Keep cloth, leads and fingers out of a slow crank drive. It sits on a flat steel bar at the hip of a dressed figure.

Origin: the figure's turning axis, on the bar's top face; x to its right, y forward. The crank turns about x = -64.3, y = 0, and sweeps a radius of 21 mm. From it a link, 12 mm wide, runs to an arm on the turning body. Its far pin swings between (-29, 20) and (-2, 35), so that side has to stay open. The highest screw head is 23 mm up. Two more screw heads stand on the bar at (-84.4, ±21.8), 5.5 mm across.

The bar is 60 mm wide and has 3.4 mm holes for M3 screws at (-101, ±20). It may be overhung. A socket begins at x = -131, and the costume hangs about 100 mm in front and behind.

It has to come off for service. 8,000 a year, indoors, no load but a careless hand.

A thin hood with one open side is a natural vacuum-formed part, and its tool costs far less than an injection mould for the same size. Clear PETG of 1.5 mm, about 1 mm after forming, lets you watch the linkage with the guard on.

The hood starts at x = -93 and is open at x = -30, where the arm enters. It reaches from y = -29 to 38, further forward than back because the link runs forward. Inside it is 30 mm high, 7 mm above the tallest screw.

Walls lean 3 degrees so that the part leaves its tool. The corners have a 14 mm radius and the top edge 5, which keeps the sheet from thinning too much; the corner still clears the screw heads on the bar.

A 13 mm flange on the outer side takes both M3 screws in 3.4 mm holes. At front and back it is trimmed to 3 mm.

The front also has to keep fingers out from below. The bar ends at y = 30 and the link swings out past it to y = 33, so the hood must overhang the bar. Its inside ends at y = 37, which leaves a slot of 7 mm, too narrow for a finger, and the link still clears the wall by over 2 mm. A roomier hood, with its front at y = 49, would leave 18 mm, and a finger could reach the link.

The part in CadQuery (millimetres):

```python
"""Drive guard."""

import cadquery as cq

GUARD_X, GUARD_Y, GUARD_H, GUARD_FLANGE, GUARD_SCREW = (-93, -30), (-29, 38), 31, 13, (-101, 20)  # in front, the slot past the bar's edge is too narrow for a finger
GUARD_T = 1
SCREW_HOLE = 3.4


def guard_form(wall):
    """The hood over crank and link, with its flange, one wall inside its outside."""
    outline = cq.Sketch().rect(100, GUARD_Y[1] - GUARD_Y[0] - 2 * wall).vertices().fillet(14 - wall)
    hood = (
        cq.Workplane("XY", origin=(GUARD_X[0] + wall + 50, sum(GUARD_Y) / 2, -4))
        .placeSketch(outline)
        .extrude(GUARD_H + 4 - wall, taper=3)
        .faces(">Z")
        .edges()
        .fillet(5 - wall)
    )
    flange = cq.Workplane("XY", origin=(GUARD_X[0] + 45, sum(GUARD_Y) / 2, GUARD_T - wall - 8)).box(
        140, GUARD_Y[1] - GUARD_Y[0] + 40, 8, centered=(True, True, False)
    )
    return hood.union(flange)


# trimmed; open toward the turning axis
length = GUARD_X[1] - GUARD_X[0] + GUARD_FLANGE
trim = cq.Workplane("XY", origin=(GUARD_X[1] - length / 2, sum(GUARD_Y) / 2, 0)).box(
    length, GUARD_Y[1] - GUARD_Y[0] + 6, 2 * GUARD_H, centered=(True, True, False)
)

guard = (
    guard_form(0)
    .cut(guard_form(GUARD_T))
    .intersect(trim)
    .copyWorkplane(cq.Workplane("XY", origin=(0, 0, GUARD_T)))
    .pushPoints([(GUARD_SCREW[0], way * GUARD_SCREW[1]) for way in (1, -1)])
    .hole(SCREW_HOLE)
)

result = guard
```
